The rod of an electric cylinder carries up to 8 kN, push and pull, from the piston to the rod end, and slides 100 mm through a bush and a wiper in dusty workshops.

Take its front face as datum, with the rod drawn in.
- Rod end: a shoulder that seats on the datum, a 4 mm relief, then an M42 x 1.5 male thread 13 long, which ends at 17.
- Bush: bore 47.96 once pressed; its rear end lies at 42.
- Piston: its seat for the rod lies at 172. Ahead of that seat it has a 46 bore for 4 mm, a 4 mm relief, then an M48 x 1.5 thread 13 long.
- Ball nut: body 39.96, reaching forward from the piston's seat to 147.
- Drive screw: its tip runs inside the rod in a plastic guide of 39.7, which passes from 22 to 142 over the whole travel.

Air passes through holes in that guide, and from behind it must be able to get out into the barrel. 450 a year.

The drive screw has to run inside, so I start from honed C45 tube with a 40 bore, which the tip guide can use as it is. The outside is ground to 47.87 and hard chromed to 47.90. That leaves 0.06 of play in the bush and a surface that grit doesn't easily score.

The front is tapped M42 x 1.5, 20 deep. The rear has an 18 mm length of M48 x 1.5 and a 5 mm pilot of 46, which centres the rod in the piston and seats on its step. The last 26 mm of bore open to 41 to clear the ball nut.

That rear pilot is the least section: 8,000 / 339 mm² = 24 MPa.

A 3 mm hole at 144 from the front lets the air through. With the rod 100 out it still lies just behind the bush, so it never opens to the dust.

The model, in FreeCAD:

```python
"""Rod."""

import math
import FreeCAD as App
import Part
from FreeCAD import Vector

LEAD_IN = 0.5  # chamfer on bores, spigots and shaft ends
EDGE_BREAK = 0.3
SLIP = 0.04  # play of pilots and hubs
PRESS = 0.08  # interference of the bush, whose bore closes by half of it
CHROME, RUN = 0.015, 0.06  # plating on the rod, and its play in the pressed bush
ROD_D = 48
ROD_GROUND_D = ROD_D - PRESS / 2 - RUN - 2 * CHROME
ROD_LENGTH, ROD_BORE, ROD_VENT_Z = 172, 40, 144  # the vent stays behind the wiper over the whole stroke
PLUG_D, PLUG_LENGTH = 42, 17  # M42 x 1.5 between rod end and rod
ROD_THREAD_LENGTH, ROD_PILOT_D, ROD_PILOT_LENGTH = 18, 46, 5  # M48 x 1.5 and a pilot in the piston
NUT_ROOM_D, NUT_ROOM_DEPTH = 41, 26
VENT_D = 3


def stepped(lands, start, chamfer, side):
    """The (diameter, z) corners of a row of lands (diameter, where it ends[, its own chamfer]), with each proud edge chamfered."""
    corners = []
    for k, (d, end, *own) in enumerate(lands):
        size = own[0] if own else chamfer
        rises = [side * (d - lands[n][0]) / 2 if 0 <= n < len(lands) else size for n in (k - 1, k + 1)]
        first, last = (min(max(rise, 0), size) for rise in rises)
        for corner in ((d - 2 * side * first, start), (d, start + first), (d, end - last), (d - 2 * side * last, end)):
            if not corners or math.dist(corner, corners[-1]) > 1e-6:
                corners.append(corner)
        start = end
    return corners


def shaft(*lands, start=0, chamfer=LEAD_IN):
    return stepped(lands, start, chamfer, 1)


def bore(*lands, start=0, chamfer=LEAD_IN):
    return stepped(lands, start, chamfer, -1)


ROD_THREAD = (ROD_LENGTH - ROD_PILOT_LENGTH - ROD_THREAD_LENGTH, ROD_LENGTH - ROD_PILOT_LENGTH)
ROD_TAPPED = PLUG_LENGTH + 3
ROD_OUTSIDE = shaft((ROD_GROUND_D, ROD_THREAD[0]), (ROD_D, ROD_THREAD[1], 1.2), (ROD_PILOT_D - SLIP, ROD_LENGTH))
ROD_INSIDE = bore((PLUG_D, ROD_TAPPED), (ROD_BORE, ROD_LENGTH - NUT_ROOM_DEPTH, 0), (NUT_ROOM_D, ROD_LENGTH, EDGE_BREAK))


def half_section(outside, inside):
    """What lies between two turned contours, ready to revolve about z."""
    points = [Vector(d / 2, 0, z) for d, z in outside + inside[::-1]]
    return Part.Face(Part.makePolygon(points + points[:1]))


rod = half_section(ROD_OUTSIDE, ROD_INSIDE).revolve(Vector(0, 0, 0), Vector(0, 0, 1), 360)
vent = Part.makeCylinder(VENT_D / 2, ROD_D, Vector(0, 0, ROD_VENT_Z), Vector(0, 1, 0))

result = rod.cut(vent)
Part.show(result)
```
